- Fixed axle of a swinging gripper arm; it clamps the joint and carries the arm's vacuum upward.
- Datum: the head's upper face, heights upward.
- On the head: friction washer 21 x 12.2 x 1.5.
- Bush, 12 mm bore, from 2.5 to 14.5. Air enters all round at 8.4; O-rings 9.5 x 1.5 at 4.7 and 12.1.
- Housing bore, 12 mm, from 16.7 to 22.7.
- Shim ring under the springs, 12 mm bore, 18 across, from 22.7 to 23.2.
- Disc springs, 12.2 bore, compressed between 23.2 and 28.6; free, they reach 30.4.
- Keyed washer, 28.6 to 31.6: recess 12.1 across, 1.3 deep below; above it a 10.2 mm hole with a flat 4.1 from the axis.
- M10 x 1 nut, 5 high, on top, tightened to 10 Nm.
- M5 air elbow, 4 mm stud, in the upper end.
- Below: a lid 2.5 under the datum.
- Springs pull with 1,110 N. 8,000 a year.

Everything here is round and on one axis, so I turn the pin from 303 bar, which cuts well and needs no coating against rust.

The journal is 11.96 mm and ends in a shoulder at 29.9. The nut clamps the keyed washer on it, and this fixes the spring height without adjustment. The journal also guides the top spring while the stack is still free.

Tightening to 10 Nm pulls with about 5 kN. Just under the nut, round the air bore, some 45 mm² remain, at about 110 N/mm². A flat on the thread, 4 mm from the axis, keys the washer.

A 4.2 mm bore comes down from the top and meets a 2.5 mm cross hole in a ring groove at 8.4, so air enters at any angle. O-ring grooves of 9.6 mm lie on either side.

The head is 21 mm by 2.2. Its 6 mm hexagon socket holds the pin against the nut, and 2.7 mm of solid metal separates it from the air bore.

CAD program (build123d, mm):

```python
"""Pivot pin."""

from collections import namedtuple
from math import radians, tan
from build123d import *

coarse = {2: 0.4, 3: 0.5, 4: 0.7, 5: 0.8, 6: 1}
z_pivot_boss = 65
z_lower_face = 43.8
z_air = 50.7
pin_d, pin_play, pin_head_d, pin_head_h, pin_key, pin_key_depth = 12, 0.04, 21, 2.2, 6, 4
pin_thread, pin_flat, z_pin_end = 10, 4, 81
lower_washer = (21, 12.2, 1.5)
z_pin = z_lower_face - lower_washer[2]
pin_seals, seal_groove_d, seal_groove_w = (47, 54.4), 9.6, 2
air_groove_w, air_groove_d = 3, 10
shim = (18, 12, 0.5)
spring_h = 1.35
spring_count = 4
key_recess_depth = 1.3
z_springs = z_pivot_boss + shim[2]
z_key = z_springs + spring_count * spring_h
z_pin_shoulder = z_key + key_recess_depth
UP, DOWN = (0, 0, 1), (0, 0, -1)
BASE = (Align.CENTER, Align.CENTER, Align.MIN)
CUT = Mode.SUBTRACT
Drilling = namedtuple("Drilling", "at along d depth tap tap_depth pitch tip", defaults=(0, 0, 0, 140))


def tapped(at, along, size, tap_depth, depth):
    return Drilling(at, along, round(size - coarse[size], 1), depth, size, tap_depth, coarse[size])


def drill(*tables):
    """Cuts drilled and tapped holes from the part that is being built."""
    cutters = []
    for hole in (hole for holes in tables for hole in holes):
        r, point = hole.d / 2, hole.d / 2 / tan(radians(hole.tip / 2)) * (hole.tip < 180)
        mouth = [(hole.tap / 2, 0), (hole.tap / 2, hole.tap_depth), (r, hole.tap_depth)] if hole.tap else [(r, 0)]
        floor = [(r, hole.depth)] if hole.depth > hole.tap_depth else []
        with BuildPart(mode=Mode.PRIVATE) as cutter:
            revolve(section([(0, 0), *mouth, *floor, (0, hole.depth + point)]), Axis.Z)
        cutters.append(cutter.part.solid().moved(Plane(hole.at, z_dir=hole.along).location))
    add(cutters, mode=CUT)


def section(points, plane=Plane.XZ, blends=()):
    """A closed outline; blends are (corner index, radius)."""
    with BuildSketch(plane) as outline:
        with BuildLine():
            Polyline(*points, close=True)
        make_face()
        for index, radius in blends:
            fillet(outline.vertices().sort_by_distance((*points[index], 0))[0], radius)
    return outline.sketch


def pin_outline():
    """The pivot pin's turned outline from its head up; z = 0 is the head's bearing face."""
    r, thread, shoulder, end = (pin_d - pin_play) / 2, pin_thread / 2, z_pin_shoulder - z_pin, z_pin_end - z_pin
    return [(pin_head_d / 2 - 0.3, -pin_head_h), (pin_head_d / 2, 0.3 - pin_head_h), (pin_head_d / 2, 0), (r, 0), (r, shoulder - 0.5), (r - 0.15, shoulder), (thread, shoulder), (thread, end - 0.7), (thread - 0.7, end)]


pin_grooves = [(z - z_pin, seal_groove_w, seal_groove_d) for z in pin_seals] + [(z_air - z_pin, air_groove_w, air_groove_d)]
pin_holes = {
    "bore": [tapped((0, 0, z_pin_end - z_pin), DOWN, 5, 6, z_pin_end - z_air + 1.5)],
    "socket": [Drilling((0, 0, -pin_head_h), UP, pin_key, pin_key_depth + 0.5)],
    "cross": [Drilling((pin_d / 2, 0, z_air - z_pin), (-1, 0, 0), 2.5, pin_d, tip=180)],
}

outline = pin_outline()
with BuildPart() as pin:
    revolve(section([(0, outline[0][1]), *outline, (0, outline[-1][1])]), Axis.Z)
    for z, w, d in pin_grooves:
        revolve(section([(d / 2, z - w / 2), (pin_d, z - w / 2), (pin_d, z + w / 2), (d / 2, z + w / 2)]), Axis.Z, mode=CUT)
    with Locations((0, pin_flat + 1, z_pin_shoulder - z_pin)):
        Box(pin_d, 2, z_pin_end - z_pin_shoulder + 1, align=BASE, mode=CUT)
    with BuildSketch(Plane.XY.offset(-pin_head_h)):  # a key holds it while the nut is tightened
        RegularPolygon(pin_key / 2, 6, major_radius=False)
    extrude(amount=pin_key_depth, mode=CUT)
    drill(*pin_holes.values())

result = pin.part
```
